- Job: lets a fork truck lift a 1,300 kg robot arm by its base. Four such points share the weight; on uneven blades two may carry it all, 6.4 kN each.
- Datum: the flat top of a pad on the base, 50 mm above the floor. x points outward along the blade, y to the left, z up.
- The pad ends at x = -15 and y = -109. It has M16 threads at (-60, -28) and (-60, -80).
- The blade runs along x, centred on y = -133. It is up to 160 wide and 60 thick, and needs free passage between z = 75 and z = 140.
- Stays on the machine for life; gets knocked by blades.
- 600 a year.

The blade passes beside the pad and above it, so I need a flat foot and an upright with a window. One bend in 15 mm S235 plate gives both without a weld. The profile is laser cut and bent to a 25 mm inside radius, and the two 17.5 mm foot holes are drilled.

The window is 222 × 75 mm, which leaves room for a badly aimed blade. The bars above and below it are 25 mm deep, the lower one from z = 48 to z = 73 and the top one from z = 148 to z = 173. The blade lifts the top bar. As a beam held at both ends it sees 3.2 kN × 222 / 8 = 89 N m in an even lift, or 57 MPa. With only two loops carrying, that doubles to 114 MPa; a bar 18 mm deep would see 219 MPa, close to the 235 MPa yield. The lower bar overhangs the leg by about 75 mm at the outer post. With two loops carrying, 3.2 kN × 75 mm = 240 N m gives 154 MPa there; at 20 mm deep it would be 240 MPa, which is 5 MPa over yield. So both bars stay at least 1.5 times below yield in a lift on two loops, and that lift is still to be tested. The left loop, its mirror image, needs the same bars, and I ask its designer for them.

The leg under the window is 180 mm wide. At the screw line the foot bends with 3.2 kN × 67.5 mm = 216 N m, about 40 MPa across the two holes, or 80 with only two loops carrying.

CAD program (FreeCAD, mm):

```python
"""Right fork loop."""

import FreeCAD as App
import Part
from FreeCAD import Vector

CLEAR = {3: 3.4, 4: 4.5, 5: 5.5, 6: 6.6, 8: 9, 10: 11, 12: 13.5, 16: 17.5, 20: 22}


def rounded(corners):
    """A face from (point, radius) corners; the rounded corners are square ones."""
    ends, arcs = [], []
    for k, (p, radius) in enumerate(corners):
        if not radius:
            ends.append((p, p))
            arcs.append(None)
            continue
        u = (corners[k - 1][0] - p).normalize()
        v = (corners[(k + 1) % len(corners)][0] - p).normalize()
        start, end = p + u * radius, p + v * radius
        middle = p + (u + v) * (radius * (1 - 0.5 ** 0.5))
        ends.append((start, end))
        arcs.append(Part.Arc(start, middle, end).toShape())
    edges = []
    for k, arc in enumerate(arcs):
        if arc:
            edges.append(arc)
        edges.append(Part.LineSegment(ends[k][1], ends[(k + 1) % len(ends)][0]).toShape())
    return Part.Face(Part.Wire(edges))


FOOT_H = 50
LOOP_T = 15
LOOP_BEND = 25
LOOP_Y, LOOP_Z, LOOP_POST, LOOP_BAR = (276, 542), (98, 223), 22, 25  # width of the posts, and depth of the bars for a lift on two loops
LOOP_FOOT, LOOP_FOOT_W = 95, 180
LOOP_HOLES = ((-60, 28), (-60, 80))


def make_upright(drop):
    """The upright of a fork loop; drop: where its leg ends."""
    width, low, high = LOOP_Y[1] - LOOP_Y[0], LOOP_Z[0] - FOOT_H, LOOP_Z[1] - FOOT_H
    outline = rounded([
        (Vector(0, 0, drop), 0),
        (Vector(0, LOOP_FOOT_W, drop), 0),
        (Vector(0, LOOP_FOOT_W, low), 6),
        (Vector(0, width, low), 6),
        (Vector(0, width, high), 6),
        (Vector(0, 0, high), 6),
    ])
    window = rounded([
        (Vector(-1, LOOP_POST, low + LOOP_BAR), 8),
        (Vector(-1, width - LOOP_POST, low + LOOP_BAR), 8),
        (Vector(-1, width - LOOP_POST, high - LOOP_BAR), 8),
        (Vector(-1, LOOP_POST, high - LOOP_BAR), 8),
    ])
    return outline.extrude(Vector(LOOP_T, 0, 0)).cut(window.extrude(Vector(LOOP_T + 2, 0, 0)))


def make_loop_left():
    top = LOOP_T + LOOP_BEND + 1
    bend = rounded([
        (Vector(-LOOP_FOOT, 0, 0), 0),
        (Vector(LOOP_T, 0, 0), LOOP_BEND + LOOP_T),
        (Vector(LOOP_T, 0, top), 0),
        (Vector(0, 0, top), 0),
        (Vector(0, 0, LOOP_T), LOOP_BEND),
        (Vector(-LOOP_FOOT, 0, LOOP_T), 0),
    ])
    loop = bend.extrude(Vector(0, LOOP_FOOT_W, 0)).fuse(make_upright(top)).removeSplitter()
    for x, y in LOOP_HOLES:
        loop = loop.cut(Part.makeCylinder(CLEAR[16] / 2, LOOP_T + 2, Vector(x, y, -1)))
    return loop


result = make_loop_left().mirror(Vector(0, 0, 0), Vector(0, 1, 0))
Part.show(result)
```
